This part closes the front of a 690 V busbar adapter and holds its copper in place. Datum: middle of the housing's front face, up positive.

- Strips 20 wide, at x = -35, 0 and 35, must be bedded 2 behind the datum face.
- Terminals at +68.5 and -68.5 on each strip. A 16 mm live tube joins one row to a breaker whose back is 16 in front. The site picks the row; the other must stay closed.
- M10 clamp screws at (-35, +68.5), (0, +8.5), (35, -51.5), turned with a 5 mm key. The last two need backing 12 behind the face when opened; the first is backed by its terminal nut.
- M5 screws at 35 x 165, to be insulated, in 9.5 mm square cells 10 deep. They clamp this part under the breaker's two rails, whose waists leave 21 mm round each terminal.
- Housing: 105 x 190, side grooves 1.8 wide and 5 deep at x = 49.6 either side, 3.6 mm sockets at (-17.5, -44) and (17.5, +44).
- To stay open in the housing: four half-dovetail notches in its sides, cut in to x = 47.5 either side, from 55.5 to 69 above and below the middle and to 72.5 at the root; recesses 6.5 wide and 4.5 deep in both ends at x = 16.75 either side; 3.5 mm holes at (-47.5, -89.5) and (47.5, +89.5), in 6.5 mm square pockets 5 deep.

V-0. We need 10,000 yearly.

A flat plate with many small features on both faces is a moulding job; PA6-GF30 V0 keeps it stiff at 1.5 mm. The plate is 103 x 187, inside the housing's outline.

Ribs 2 high run under both edges of each strip. Six collars, 20.4 outside, reach 15.5 forward, half a millimetre short of the breaker. Each is closed by a disc on four webs of 1 x 0.4 mm across a 1.2 mm gap. A push bends them: 1 x 0.4²/6 = 0.027 mm³ at about 200 MPa bears 5.3 N mm, which at a lever of 0.6 mm is 9 N a web. The disc breaks out at roughly 35 N, so a fitter can open the row he feeds by thumb. The lower three are shown open. The disc over the top clamp screw has a 7 mm key hole.

Two sleeves, 13 across and 12 high, back the other screws, and their bores narrow from 9.5 to 7 to lead the key. Lips 1.2 thick enter the side grooves and lengthen the surface path out. Spigots 9 across sleeve the M5 screws, and two 3.1 mm pegs locate the plate.

CAD program (FreeCAD, mm):

```python
"""Cover. Shuts the conductors in. It is moulded with six knockouts, and the fitter breaks out the fed three.

z = 0 is the housing's front face, and z runs back into the housing. y runs down, so the brief's heights change sign here.
"""

import math

import FreeCAD as App
import Part
from FreeCAD import Vector

WIDTH = 105
LENGTH = 190
BAR_PLANE = 34  # edges of the housing's ribs, toward the bars
WALL, RIB, DRAFT = 2, 1.75, 0.5
POLE_PITCH = 35
LANE_W = 21.5
LANES = (-POLE_PITCH, 0, POLE_PITCH)
DIVIDER_X = POLE_PITCH / 2
BAR_PITCH, BAR_EDGE = 60, -11  # 60 mm system: bars 12 to 30 x 5 or 10; upper edge of the middle one
BAR_EDGES = (BAR_EDGE - BAR_PITCH, BAR_EDGE, BAR_EDGE + BAR_PITCH)
SCREW_INSET = 2.5  # the clamp screws press so far inside the bars' edges
SCREWS = [(x, edge + SCREW_INSET) for x, edge in zip(LANES, BAR_EDGES)]
TERMINAL_Y = -SCREWS[0][1]
END_Y = LENGTH / 2 - WALL
FLOOR = 7
SLOT_IN = POLE_PITCH + LANE_W / 2 + RIB
NOTCH_FROM, NOTCH_TIP, NOTCH_ROOT = 55.5, 69, 72.5
NUT_CELL_Y = 82.5
CELL_FLOOR = 12
BOSSES = ((-DIVIDER_X, 44), (DIVIDER_X, -44))
RECESS_X = 16.75
RECESS_W = 6.5
RECESS_DEPTH = 4.5
CORNER_HOLES, CORNER_HOLE_D = ((-47.5, 89.5), (47.5, -89.5)), 3.5
STRIP_T = 3
STRIP_TOP = FLOOR - WALL
STRIP_BED = STRIP_TOP - STRIP_T
PAD_TOP = BAR_PLANE + 0.5  # the copper meets the bar before the ribs do
STRIP_END = 83
SCREW_L = 17
FOOT_H = 2
SCREW_Z = PAD_TOP - STRIP_T - FOOT_H - SCREW_L
BLOCK_H = 6
BLOCK_Z = 3
TRAVEL = 8.5  # of each clamp along its screw
SEAT_Z = SCREW_Z + SCREW_L - BLOCK_H - BLOCK_Z - TRAVEL
COVER_W, COVER_L, COVER_T = 103, 187, 1.5
BED_X, BED_W = 9.4, 1.2
KEY_HOLE, SEAT_D, SEAT_BORE = 7, 13, 9.5
SPIGOT_D, SPIGOT_BORE, PEG_D, PEG_H = 9, 5.7, 3.1, 8
PORT_D, COLLAR_D, COLLAR_END = 17.4, 20.4, -15.5
KNOCKOUT_D, KNOCKOUT_T, KNOCKOUT_GAP, WEB_W, WEB_T = 17, 1.2, 1.2, 1, 0.4
LIP_X, LIP_T, LIP_PLAY, LINING_H = 49.6, 1.2, 0.3, 9  # 690 V, 8 kV: 8 through air, 10 along surfaces
SIGNS = (-1, 1)
CORNERS = [(sx, sy) for sx in SIGNS for sy in SIGNS]
TERMINALS = [(x, s * TERMINAL_Y) for x in LANES for s in SIGNS]
FED = TERMINALS[1::2]
SLOPE = math.tan(math.radians(DRAFT))
UP = Vector(0, 0, 1)


def slab(x, y, width, length):
    """A block as thick as the plate, centred on x, y."""
    return Part.makeBox(width, length, COVER_T, Vector(x - width / 2, y - length / 2, -COVER_T))


def drafted(points, height):
    """A drafted solid on z = 0 from a counterclockwise polygon; its square inner corners open into cones."""
    base = [Vector(x, y, 0) for x, y in points]
    count = len(base)
    inset = height * SLOPE
    rise = UP * height
    inward = []
    for i in range(count):
        side = base[(i + 1) % count] - base[i]
        inward.append(Vector(-side.y, side.x, 0) * (1 / side.Length))

    faces = [Part.Face(Part.makePolygon(base + base[:1]))]
    corners = []  # at the top: end of the side before, start of the side after, arc between them
    for i, point in enumerate(base):
        before, after = inward[i - 1], inward[i]
        top = point + rise
        if before.cross(after).z < -1e-6:
            end, start = top + before * inset, top + after * inset
            middle = top + (before + after) * (inset / math.sqrt(2))
            corners.append((end, start, Part.Arc(end, middle, start).toShape()))
            faces.append(Part.makeLine(point, start).revolve(point, UP, 90))
        else:
            mitre = top + (before + after) * (inset / (1 + before.dot(after)))
            corners.append((mitre, mitre, None))

    rim = []
    for i in range(count):
        j = (i + 1) % count
        start = corners[i][1]
        end, _, arc = corners[j]
        faces.append(Part.Face(Part.makePolygon([base[i], base[j], end, start, base[i]])))
        rim.append(Part.makeLine(start, end))
        if arc is not None:
            rim.append(arc)
    faces.append(Part.Face(Part.Wire(rim)))
    return Part.makeSolid(Part.makeShell(faces))


def drafted_rect(x0, x1, y0, y1, height):
    """A drafted block on z = 0, by its sides."""
    return drafted([(x0, y0), (x1, y0), (x1, y1), (x0, y1)], height)


def drafted_rounds(places, diameter, z0, z1):
    """Round solids that narrow by the draft from z0 to z1."""
    height = abs(z1 - z0)
    direction = UP if z1 > z0 else -UP
    return [
        Part.makeCone(diameter / 2, diameter / 2 - height * SLOPE, height, Vector(x, y, z0), direction)
        for x, y in places
    ]


def side_linings():
    """Linings of the four half dovetails."""
    edge = COVER_W / 2
    inner = SLOT_IN + LIP_T
    low, high = NOTCH_FROM + LIP_T, NOTCH_TIP - LIP_PLAY
    tip = NOTCH_ROOT - (NOTCH_ROOT - NOTCH_TIP) * (edge - SLOT_IN) / (WIDTH / 2 - SLOT_IN)
    lining = drafted(
        [
            (SLOT_IN, NOTCH_FROM),
            (edge, NOTCH_FROM),
            (edge, low),
            (inner, low),
            (inner, high),
            (edge, high),
            (edge, tip),
            (SLOT_IN, NOTCH_ROOT),
        ],
        LINING_H,
    )
    pair = [lining, lining.mirror(Vector(0, 0, 0), Vector(1, 0, 0))]
    return pair + [s.mirror(Vector(0, 0, 0), Vector(0, 1, 0)) for s in pair]


def lips():
    """The cover's lips along both sides and round the corner holes."""
    height = STRIP_TOP - LIP_PLAY
    low, high, end = NOTCH_FROM + LIP_T, NOTCH_TIP - LIP_PLAY, END_Y - LIP_PLAY
    solids = []
    for s in SIGNS:
        x0, x1 = s * LIP_X - LIP_T / 2, s * LIP_X + LIP_T / 2
        for y0, y1 in ((-end, -high), (-low, low), (high, end)):
            solids.append(drafted_rect(x0, x1, y0, y1, height))
    half = CORNER_HOLE_D / 2 + LIP_T
    for x, y in CORNER_HOLES:
        solids.append(drafted_rect(x - half, x + half, y - half, y + half, height))
    return solids


def key_funnels():
    """They core out the seats and lead the key to the screws."""
    return [
        Part.makeCone(SEAT_BORE / 2, KEY_HOLE / 2, COVER_T + SEAT_Z, Vector(x, y, -COVER_T))
        for x, y in SCREWS[1:]
    ]


def knockout_gap():
    """The gap round a knockout, with its webs left standing, on z = 0."""
    gap = Part.makeCylinder(KNOCKOUT_D / 2, KNOCKOUT_T)
    gap = gap.cut(Part.makeCylinder(KNOCKOUT_D / 2 - KNOCKOUT_GAP, KNOCKOUT_T))
    web = Part.makeBox(WEB_W, COLLAR_D, WEB_T, Vector(-WEB_W / 2, -COLLAR_D / 2, KNOCKOUT_T - WEB_T))
    for angle in (45, 135):
        gap = gap.cut(web.rotated(Vector(0, 0, 0), UP, angle))
    return gap


broken_out = FED

plate = slab(0, 0, COVER_W, COVER_L)
plate = plate.makeFillet(1, [e for e in plate.Edges if e.BoundBox.ZLength > COVER_T / 2])
notch_in = SLOT_IN + LIP_T
notch_low, notch_high = NOTCH_FROM + LIP_T, NOTCH_TIP - LIP_PLAY
openings = [
    slab(sx * (notch_in + WIDTH / 2) / 2, sy * (notch_low + notch_high) / 2, WIDTH / 2 - notch_in, notch_high - notch_low)
    for sx, sy in CORNERS
]
openings += [slab(sx * RECESS_X, sy * LENGTH / 2, RECESS_W, 2 * RECESS_DEPTH) for sx, sy in CORNERS]
openings += [Part.makeCylinder(CORNER_HOLE_D / 2, COVER_T, Vector(x, y, -COVER_T)) for x, y in CORNER_HOLES]
plate = plate.cut(openings)

# lips in the body's grooves and linings in its notches lengthen the way out along the seam
added = lips() + side_linings()
lip_h = STRIP_TOP - LIP_PLAY
removed = [
    Part.makeCone(CORNER_HOLE_D / 2, CORNER_HOLE_D / 2 + lip_h * SLOPE, lip_h, Vector(x, y, 0))
    for x, y in CORNER_HOLES
]

# collars sleeve the tubes up to the breaker's back, and keep the knockouts far from the unused terminals
added += drafted_rounds(TERMINALS, COLLAR_D, -COVER_T, COLLAR_END)
# the rooms for the tubes, shut by the knockouts
removed += drafted_rounds(TERMINALS, PORT_D, 0, COLLAR_END + KNOCKOUT_T)

# each knockout hangs on four thin webs
gap = knockout_gap()
for x, y in TERMINALS:
    place = Vector(x, y, COLLAR_END)
    if (x, y) in broken_out:
        removed.append(Part.makeCylinder(KNOCKOUT_D / 2, KNOCKOUT_T, place))
    else:
        removed.append(gap.translated(place))
removed.append(Part.makeCylinder(KEY_HOLE / 2, KNOCKOUT_T, Vector(*SCREWS[0], COLLAR_END)))

# ribs that bed the strips
for x in [lane + s * BED_X for lane in LANES for s in SIGNS]:
    added.append(drafted_rect(x - BED_W / 2, x + BED_W / 2, -STRIP_END, STRIP_END, STRIP_BED))

# seats that back two clamp screws on opening; the top pole's is backed by its terminal nut
added += drafted_rounds(SCREWS[1:], SEAT_D, 0, SEAT_Z)
removed += key_funnels()

# insulating spigots round the rail screws, and locating pegs
spigots = [(sx * POLE_PITCH / 2, sy * NUT_CELL_Y) for sx, sy in CORNERS]
added += drafted_rounds(spigots, SPIGOT_D, 0, CELL_FLOOR - WALL)
removed += drafted_rounds(spigots, SPIGOT_BORE, CELL_FLOOR - WALL, -COVER_T)
added += drafted_rounds(BOSSES, PEG_D, 0, PEG_H)

cover = plate.fuse(added).removeSplitter()
cover = cover.cut(removed).removeSplitter()

result = cover
Part.show(result)
```
